When a pump's mast is laid down to 85 degrees, the pump's riser rests on the mast through this block with 1.55 kN; upright, the block slides 500 mm along the painted mast at 80 mm/s, wet and gritty. The mast is 100 mm square with 12 mm corners, and the block should stand 0.75 mm off its front face. It sits on an 8 mm steel collar with two M6 threads, 21 mm ahead of that face and 48 mm apart; the riser's wall is 43.5 mm ahead of the face, and a guide fork leaves 101.5 mm of width. 120 are needed a year.

Sliding on paint with grit and no grease calls for a plastic, and acetal swells little in water. The block is milled to its outline from 12 mm plate and drilled. A laser would melt and taper the edge that slides, and burning acetal gives off formaldehyde.

It is 80 mm wide. Between its rounded corners 72 mm of flat face bears on the mast's 76 mm flat. Under 1.55 kN the pressure is 1,550 / (72 x 12) = 1.8 MPa, low for acetal. There is about 11 mm to the fork on each side.

From the sliding face it reaches 36 mm forward, which surrounds the screws with material and ends about 7 mm short of the riser. The corners are rounded to 4 mm.

The two holes are 6.6 mm, the normal clearance for M6. This block takes the riser's weight across its screws, so it should have little room to shift. It is a plain wearing piece: two screws free it, and a new one goes in without dismantling the mast.

CAD program (OpenSCAD, mm):

```openscad
// Front shoe. Closes the fork, and carries the riser when the mast tilts.
//
// x = y = 0 is the mast's axis, with the mast's front face at x = -50 and the riser toward -x; z = 0 is the collar's upper face.

$fn = 96;

LEFT = -1;
RIGHT = 1;
SIDES = [LEFT, RIGHT];
CLEAR_6 = 6.6;  // clearance hole, ISO 273 medium
MAST_SIZE = 100;
SHOE_T = 12;
SHOE_PLAY = 1.5;
FRONT_SHOE_SIZE = [36, 80];
FRONT_SHOE_SCREWS = [for (s = SIDES) [-71, s * 24]];

// A rectangle between two values of each sketch coordinate.
module window(u, v, radius = 0) {
    offset(r = radius)
        translate([u[0] + radius, v[0] + radius])
            square([u[1] - u[0] - 2 * radius, v[1] - v[0] - 2 * radius]);
}

// Round holes in the sketch.
module holes(d, points) {
    for (p = points)
        translate(p)
            circle(d = d);
}

face = -(MAST_SIZE + SHOE_PLAY) / 2;
length = FRONT_SHOE_SIZE[0];
width = FRONT_SHOE_SIZE[1];

module shoe() {
    linear_extrude(height = SHOE_T)
        difference() {
            window([face - length, face], [-width / 2, width / 2], 4);
            holes(CLEAR_6, FRONT_SHOE_SCREWS);
        }
}

shoe();
```
